Steel balls of 4.76 mm are fed into a swivel coupling through an M8 × 1 radial hole, which then has to be closed. From the outermost point of the ball race to the coupling's outer surface, which is 90 or 62 mm across, is 4.55 mm. Balls roll past the hole's inner end with only 0.07 mm to spare, and gloved hands grip the outside, so neither end may foul them. The hole has no step to tighten against. It is opened again for service, and the coupling is aluminium and often wet. With two couplings on each nozzle, we use 1,000 a year.

The plug is a headless screw, 4.5 mm long. With its flat inner end level with the race's outermost point, the middle of its top lies 0.05 mm below the surface. The surface curves away, so the flat top's edge stands about 0.1 mm proud at two sides, where its chamfer keeps it from catching a glove.

With no step in the hole, it can't be locked by tightening, so thread-locker holds it at the right depth. A slot 2 mm wide and 1.2 mm deep takes a common screwdriver and leaves 3.3 mm of solid plug below. Both ends have 0.7 mm chamfers, to start the thread.

It is turned from stainless 303 bar, which cuts cleanly, then slotted, tumbled and passivated against the wet.

The model, in FreeCAD:

```python
"""Race plug."""

import FreeCAD as App
import Part
from FreeCAD import Vector

SLOT_W, SLOT_DEPTH = 2, 1.2  # driver slots
PLUG_THREAD = (8, 1)
PLUG_L = 4.5

size = PLUG_THREAD
length = PLUG_L
slot_w = SLOT_W
slot_depth = SLOT_DEPTH

screw = Part.makeCylinder(size[0] / 2, length)
rims = [e for e in screw.Edges if isinstance(e.Curve, Part.Circle)]
screw = screw.makeChamfer(0.7, rims)

slot = Part.makeBox(
    size[0] + 1,
    slot_w,
    slot_depth,
    Vector(-(size[0] + 1) / 2, -slot_w / 2, length - slot_depth),
)

result = screw.cut(slot)
Part.show(result)
```
